The front wall of a walking robot's leg carries the idle end of the ankle; a servo at the rear drives the other end. Datum: middle of the wall's lower edge, x sideways, z up, in mm.

- Side walls are 2.5 thick, with outer faces at x = ±10. Each has five fingers, 3 high, at z = 10.5, 16.5, 22.5, 28.5 and 34.5.
- The top panel is 2.5 thick, its upper face at z = 45, with fingers 3 wide at x = ±3.
- The ankle axis is at x = 0, z = 11.5. An M3 screw on it, its head inside the leg, must stay fixed in this wall while the foot turns on it outside.
- With the robot's 3.9 N on one toe, the pivot carries 5.2 N, centred 3.5 in front of the wall's mid-plane.
- The wall is glued in place.
- A hundred a year, dry indoor use.

Where the ankle turns is the choice here. If the screw turned in this wall, both cards would wear. I give it a 3.1 mm hole, close enough to glue an M3 screw square, and leave the running clearance to the foot.

The wall is 2.5 mm card. The pivot's 5.2 N presses on 3 × 2.5 mm, or 0.7 MPa. Its 3.5 mm overhang adds 18 N·mm of tilt, which the glue and the screw head against the inner face resist. Around the hole there is 6 mm of card to the side notches and 10 mm to the lower edge.

The notches are 3.2 mm for the neighbours' 3 mm fingers. Five on each side spread the glue along the height that the side walls share.

It is laser-cut, which puts the pivot hole and the notches in one cut, so the ankle axis lines up with the box.

CAD program (CadQuery, mm):

```python
"""Leg front, drawn flat as it lies on the laser: y is the brief's z, and the thickness runs along z from the inner face."""

import cadquery as cq

T = 2.5  # panels
PLY = 1.5  # thinner card, under the hip servo
PLAY = 0.2  # a notch or slot is this much wider than its finger
PIVOT_SEAT = 3.1
BODY_Z = 58
FINGERS = 4  # along a level edge, unless a wall gives its own count as this one does
SPLINE_TOP = 11
HORN_T = 1.5
HORN_TOP = SPLINE_TOP + HORN_T
ANKLE_Z = 20
INSERT_PLIES = 2
HIP_SERVO_Z = BODY_Z + 2 * T + INSERT_PLIES * PLY
LEG_W = 20
LEG_H = 45
LEG_TOP = HIP_SERVO_Z - HORN_TOP
LEG_Z = LEG_TOP - LEG_H
LEG_FINGER = 3
LEG_FINGERS_X = 2
LEG_FINGERS_Z = 5


def end_panel(width, height, finger, level_z, upright, upright_z, levels=FINGERS, uprights=2, t=T):
    """A front or rear wall: notched down both sides and along one level edge."""
    level_notches = (
        cq.Workplane("XY", origin=(0, level_z, 0))
        .rarray(2 * finger, 1, levels, 1)
        .rect(finger + PLAY, t)
        .extrude(t)
    )
    upright_notches = (
        cq.Workplane("XY", origin=(0, upright_z, 0))
        .rarray(width - t, 2 * upright, 2, uprights)
        .rect(t, upright + PLAY)
        .extrude(t)
    )
    return (
        cq.Workplane("XY")
        .box(width, height, t, centered=(True, False, False))
        .cut(level_notches)
        .cut(upright_notches)
    )


def leg_end_panel():
    return end_panel(LEG_W, LEG_H, LEG_FINGER, LEG_H - T / 2, LEG_FINGER, LEG_H / 2, LEG_FINGERS_X, LEG_FINGERS_Z)


pivot = cq.Workplane("XY", origin=(0, ANKLE_Z - LEG_Z, 0)).circle(PIVOT_SEAT / 2).extrude(T)

result = leg_end_panel().cut(pivot)
```
